Vacuum at −0.7 bar must hold a metal part by its flat end, at least 45 mm across, on this piece; the part weighs up to 1 kg, is up to 80 mm long and is pressed on with up to 90 N. From the part's axis and the upright's face behind, M4 threads lie on a 60 mm square; a G1/8 suction fitting, 15 mm across, comes through 9 mm below the axis, and an M8 inductive sensor with 4 mm range comes through 9 mm above it and must see the part; a cylinder 74 mm wide passes with its top 51 mm below. A tube 90 mm square closes round the part to 14 mm from the upright and must not touch anything, and the part must then lie wholly inside it; 20 a year, indoors.

An inductive sensor cannot look through metal, so the pad is acetal, milled from plate. It is 12 mm thick, which leaves 2 mm in front of the tube's mouth. A round seat, 42 mm across, stands 2 mm further out, level with the mouth.

A 32 x 2 mm O-ring sits in a groove 1.6 mm deep and stands 0.4 mm proud. On its 34.6 mm mean diameter the vacuum holds 66 N. With friction of 0.5 that bears 33 N, and the part weighs 10 N. The longest part tips with 0.39 N·m; the ring starts to lift at 0.57 N·m.

A dish 0.5 mm deep spreads the vacuum inside the ring. The sensor's well is blind and leaves 1.5 mm of acetal, so the dish stays tight. The suction thread runs through, with a 3 mm recess behind for the fitting. Below, a cut-out clears the cylinder by 2 mm at the sides and 5 mm above.

The model, in build123d:

```python
"""Pad."""

from build123d import *

G18 = 9.728  # ISO 228 G1/8
PITCH = {2: 0.4, 3: 0.5, 4: 0.7, 5: 0.8, 6: 1, 8: 1, G18: 0.907}  # M8 is the fine thread of sensors and plugs
TAP_DRILL = {2: 1.6, 3: 2.5, 4: 3.3, 5: 4.2, 6: 5, 8: 7, G18: 8.8}
CLEARANCE = {2: 2.2, 3: 3.4, 4: 4.5, 5: 5.5, 6: 6.6, 8: 9}  # ISO 273
COUNTERBORE = {3: 6, 4: 8, 5: 9.5}  # for ISO 4762
RUN_OUT = 3  # pitches of core hole under a blind thread
WIDTH = 94  # shelf, upright and pad
PLATE_H = 137
SHELF_T = 10
SHELF_TOP = PLATE_H + SHELF_T
RISER_T = 5
BODY_H = 33
AXIS_Z = SHELF_TOP + RISER_T + BODY_H / 2
TUBE_Z = 236  # laden, the tube still clears the switch's lead on the cylinder by 3
CORNER_R = 8
WINDOW_W, WINDOW_H, WINDOW_R = 78, 40, 3.5
WINDOW_Z = AXIS_Z + 1.5  # a loose switch and its lead pass over the cylinder
PAD_T, PAD_CHEEK, SEAT_D, SEAT_H = 12, 6, 42, 2  # the closed tube stops 2 short of the pad, which spares the guides 9.5 N m
PAD_SCREWS, PAD_COUNTERBORE = [(i * 30, k * 30) for i in (-1, 1) for k in (-1, 1)], 8
DISH_D = 29
DISH_DEPTH = 0.5
SEAT_GROOVE_D, SEAT_GROOVE_W, SEAT_GROOVE_DEPTH = 32.6, 2.6, 1.6  # the ring is stretched onto the inner wall and stands 0.4 proud
SUCTION_Z, SENSOR_Z = (TUBE_Z + side * 9 for side in (-1, 1))
FITTING_HOLE, FITTING_SUNK = 16, 3  # the suction fitting is screwed into the pad and reaches through the upright
SENSOR_HOLE, SENSOR_WELL = 8.5, 12  # blind: 1.5 of acetal seals the dish and shields the sensor's face
DOWN = (Align.CENTER, Align.CENTER, Align.MAX)
PX = (1, 0, 0)
MX = (-1, 0, 0)
PY = (0, 1, 0)


def facing(point, way, x_dir=None):
    """The place at point whose z axis looks along way."""
    return Location(Plane(origin=point, z_dir=way, x_dir=x_dir or (PY if abs(way[0]) > 0.9 else PX)))


def drilled(points, way, d, depth):
    with Locations(*[facing(p, way) for p in points]):
        Cylinder(d / 2, depth, align=DOWN, mode=Mode.SUBTRACT)


def core_depth(size, depth):
    return depth + RUN_OUT * PITCH[size]


def tapped(points, way, size, depth, through=False):
    drilled(points, way, size, depth)
    if not through:
        drilled(points, way, TAP_DRILL[size], core_depth(size, depth))


def counterbored(points, way, size, sunk, depth):
    drilled(points, way, CLEARANCE[size], depth)
    drilled(points, way, COUNTERBORE[size], sunk)


SEAT_X = -PAD_T - SEAT_H

with BuildPart() as pad:
    with BuildSketch(Plane.YZ) as outline:
        with Locations((0, WIDTH / 2)):
            Rectangle(WIDTH, WIDTH + PAD_CHEEK, align=(Align.CENTER, Align.MAX))
        fillet(outline.vertices().group_by(Axis.Y)[-1], CORNER_R)
        with Locations((0, WINDOW_Z - TUBE_Z)):
            RectangleRounded(WINDOW_W, WINDOW_H, WINDOW_R, mode=Mode.SUBTRACT)  # its cheeks straddle the cylinder
    extrude(amount=-PAD_T)
    with BuildSketch(Plane.YZ.offset(-PAD_T)):
        Circle(SEAT_D / 2)
    extrude(amount=-SEAT_H)
    with BuildSketch(Plane.YZ.offset(SEAT_X)):
        Circle(SEAT_GROOVE_D / 2 + SEAT_GROOVE_W)
        Circle(SEAT_GROOVE_D / 2, mode=Mode.SUBTRACT)
    extrude(amount=SEAT_GROOVE_DEPTH, mode=Mode.SUBTRACT)
    drilled([(SEAT_X, 0, 0)], MX, DISH_D, DISH_DEPTH)
    counterbored([(-PAD_T, y, z) for y, z in PAD_SCREWS], MX, 4, PAD_COUNTERBORE, PAD_T)
    drilled([(0, 0, SENSOR_Z - TUBE_Z)], PX, SENSOR_HOLE, SENSOR_WELL)
    drilled([(0, 0, SUCTION_Z - TUBE_Z)], PX, FITTING_HOLE, FITTING_SUNK)
    tapped([(0, 0, SUCTION_Z - TUBE_Z)], PX, G18, PAD_T + SEAT_H, through=True)

result = pad.part
```
